One side of a 600 kg brush deck hangs on this part; a lift screw and two posts carry and guide it. One per machine, 25 a year.

Datum is the screw's axis, with minus toward the front. Two guide towers stand on the part at −90 and +230 mm, each with a 76 mm spigot. The screw's nut has a 40 mm body that stands up through the part; its flange lies underneath, with four M8 threads on a 50 mm square. It must be free to shift 2.5 mm each way across the machine.

The deck's two beams end 105 mm inboard, under the part, reaching from −505 to −355 and from −125 to +25. Between them a 76.2 × 38.1 × 3.2 mm box tube, lying flat, is welded across the underside from −228 to −152; it reaches 80 mm outboard and is held in the deck's frame 250 mm inboard. Five plate ribs, 55 mm high, are welded across the top, two at each tower and one behind the nut; their lower corners are cut off by 12 mm. A brush bearing plate stands 140 mm outboard, at +720 ±60, and adds 0.3 kN. If a spring fails the nut lifts 3 kN, centred 240 mm ahead of it. Spray and detergent collect on top.

It has to be a wide seat for towers, nut and deck, and a beam at the same time. I fold a channel from 4.76 mm S235 plate, 280 mm wide with 60 mm edges turned up. It runs from −435 to +790 mm, so it laps both deck beams by 35 mm and reaches past the brush plate, which sits on the outer edge.

The lifting moment is 3 × 0.24 = 0.72 kN·m. Even at the section with the largest hole, 9.1 cm³, that is 79 MPa.

That is lengthwise. Crosswise the deck hangs at least 105 mm inboard of the screw, and flat plate alone would yield: 3 × 0.105 = 0.32 kN·m on the 230 mm that lap the beams, 0.87 cm³, is about 360 MPa. So the box tube and the ribs must be welded on before the deck is lifted. The tube takes at most 3 × 0.25 = 0.75 kN·m, which at its 8.2 cm³ is 91 MPa, and the ribs stiffen the plate round the towers and the nut.

The towers' spigots drop into 76.4 mm holes, which place them for welding. The nut's hole is 46 mm, and its bolts have slots 5 mm longer than their 9 mm width, so the nut finds the screw's line. Turned-up edges would hold water, so two 130 mm holes behind the towers drain the channel. Water from between the ribs gets there past their cut corners, which the welds must leave open.

The part in CadQuery (millimetres):

```python
"""Left carrier. y runs rearward, with the screw's axis at x = 0, y = 730; the underside is z = 0."""

import cadquery as cq

PLATE = 4.76
PLATE_BEND = 6
CLEAR = {4: 4.5, 6: 7, 8: 9, 10: 11, 12: 13.5}
CARRIER_W, CARRIER_H, CARRIER_Y = 280, 60, (295, 1520)
LIFT_Y = 730
GUIDES_Y = (640, 960)
TOWER_PILOT = 76
BUSH_FLOAT = 2.5  # the left guides place the deck; the right ones and the nuts float so far each way across the rails
NUT_BODY = 40
NUT_BOLTS = 50


def block(w, bottom, r):
    """Block as long and as high as the carrier, with its lower long edges rounded."""
    return (
        cq.Workplane("XY")
        .box(w, CARRIER_Y[1] - CARRIER_Y[0], CARRIER_H - bottom, centered=(True, False, False))
        .edges("|Y and <Z")
        .fillet(r)
        .translate((0, CARRIER_Y[0], bottom))
    )


channel = (
    block(CARRIER_W, 0, PLATE_BEND + PLATE)
    .cut(block(CARRIER_W - 2 * PLATE, PLATE, PLATE_BEND))
    .pushPoints([(0, y) for y in GUIDES_Y])
    .circle((TOWER_PILOT + 0.4) / 2)
    .cutThruAll()
    .pushPoints([(0, LIFT_Y)])
    .circle((NUT_BODY + 2 * BUSH_FLOAT + 1) / 2)
    .cutThruAll()
    .pushPoints([(0, 1110), (0, 1290)])  # drains
    .circle(130 / 2)
    .cutThruAll()
    .center(0, LIFT_Y)
    .rarray(NUT_BOLTS, NUT_BOLTS, 2, 2)
    .slot2D(2 * BUSH_FLOAT + CLEAR[8], CLEAR[8])
    .cutThruAll()
)

result = channel
```
